The head of our dryer turns left and right on an upright 20 mm pin. Please design the bearing body for that pin, which is fixed to the front of a steel knuckle.

Take the pin's axis as datum. The knuckle's flat face is 24 mm behind it and 80 mm wide, and continues 95 mm below the level of your top face. Two flanged plain bushes go in, one from each end. They are 23 mm outside and reach 20 mm into the bore. The bushes' flanges take the thrust.

The head's weight and someone pulling on its far handle tip the pin with 145 N m. The head is turned by hand many times a day, in air with some paint mist. Please plan for 150 a year.

The tipping load is carried as a pair of side forces on the bushes, so height is what counts. At 60 mm, with a 1.5 mm chamfer at each end, the bore backs each bush over 18.5 mm. The middles of these lengths are 38.5 mm apart, and each bush takes 145/0.0385 = 3.8 kN. Over 20 × 18.5 mm that is 10 MPa, easy for a plain bush moved by hand.

The body is a plain block, 45 × 40 × 60 mm, sawn a little over length from S235 bright bar. Its two ends are milled to the 60 mm, square to the bore, because the bushes' flanges bear on them and a saw cut is too rough and crooked for that. S235 welds readily to the knuckle, and no other machined shape is needed beyond the bore and its chamfers. The 45 mm depth reaches from the knuckle's face to 21 mm in front of the axis. At least 8.5 mm of steel surrounds the bore, and 7 mm at its chamfered ends.

The 23 mm bore goes straight through and is reamed after welding, because the heat would pull a finished bore out of true. Sharp ends would catch the small radius under each bush's flange and hold the flange off its seat, so both ends have a chamfer of 1.5 mm at 45°, cut after the reaming. It opens the bore to 26 mm at the face, and the 30 mm flange still bears on a ring 2 mm wide.

The block is coated with the knuckle, with the bore and the flanges' seats masked, as paint there would spoil the bushes' fit.

The part in build123d (millimetres):

```python
"""Pan block."""

from build123d import *

KNUCKLE_T = 4
KNUCKLE_WEB = 45
PAN_X = 73
PAN_BLOCK = (45, 40)
PAN_BLOCK_H = 60
PAN_BORE = 23
BORE_CHAMFER = 1.5  # clears the radius under a bush's flange
DOWN = (Align.CENTER, Align.CENTER, Align.MAX)
PAN_BLOCK_X = KNUCKLE_WEB + KNUCKLE_T + PAN_BLOCK[0] / 2 - PAN_X

with BuildPart() as part:
    with Locations((PAN_BLOCK_X, 0, 0)):
        Box(*PAN_BLOCK, PAN_BLOCK_H, align=DOWN)
    Hole(PAN_BORE / 2)
    chamfer(part.edges().filter_by(GeomType.CIRCLE), BORE_CHAMFER)

result = part.part
```
